An aluminium tube, 35 × 25 mm with 3 mm corner radii, slides by hand in an aluminium channel to set the length of an exoskeleton's leg link. Something must keep the two apart at the tube's sides. The channel is 37.2 mm wide and 25.5 mm high over a 5 mm plate, and runs from 62 to 269.6 mm below the joint axis. A 3.4 mm hole goes through the plate 148 mm down, 18.1 mm off the tube's centre line. A 6 mm locking pin crosses the side 192 mm down and 16 mm above the plate. It enters one of 13 holes, 6.1 mm wide and 10 mm apart, that go through both sides of the tube; at the longest setting it is the top one. With the leg at its longest, only the part below 185 mm still guides the tube, and the joint's 82 N m must pass there. Use is dry and indoors. Two sides and four links make 800 a year.

Tube and channel leave 1.1 mm a side, so a 1 mm strip of acetal fits with 0.1 mm of play and slides without grease.

It runs from 70 to 264 mm below the joint axis. At the longest setting 79 mm of it still guides the tube. The play, 0.2 mm in all, lets the tube tilt there until it bears only on the last 5 mm or so at each end, with 82,000 / 76, or about 1,080 N. At acetal's modulus of 2,800 MPa, the pressure in the 1 mm strip climbs by 2,800 × 0.2 / 79, or 7.1 MPa, per millimetre of length. At the lower end a locking hole leaves 12.9 mm of the 19 mm flat on the tube's side, so the peak is √(2 × 1,080 × 7.1 / 12.9), or about 35 MPa. Acetal yields at about 65 MPa, so it holds, with a factor of nearly 2. The strip is 25 mm high, half a millimetre less than the channel, so that it isn't pinched.

The tube would drag a loose strip along. A tab, 2.9 mm wide and 4 mm long, drops into the plate's hole and keys it, with no screw head in the tube's way. An 8 mm hole lets the 6 mm pin through with 1 mm all round. The outline is flat, so a laser cuts it whole from sheet.

CAD program (FreeCAD, mm):

```python
"""Liner, drawn lying flat: X runs up the leg from the joint axis, Y away from the plate's face, and Z through the strip's thickness."""

import FreeCAD as App
import Part
from FreeCAD import Vector

DECK_Z = 16
SLIDER_H = 25
LINER_T = 1
LINER_SPAN = (-264, -70)
LINER_TAB_Y = -148
LOCK_Y = -192
LOCK_Z = 32
LOCK_D = 6

liner = Part.makeBox(LINER_SPAN[1] - LINER_SPAN[0], SLIDER_H, LINER_T, Vector(LINER_SPAN[0], 0, 0))
tab = Part.makeBox(2 * 1.45, 4, LINER_T, Vector(LINER_TAB_Y - 1.45, -4, 0))  # keys it to the plate
liner = liner.fuse(tab).removeSplitter()
liner = liner.cut(Part.makeCylinder((LOCK_D + 2) / 2, LINER_T, Vector(LOCK_Y, LOCK_Z - DECK_Z, 0)))

result = liner
Part.show(result)
```
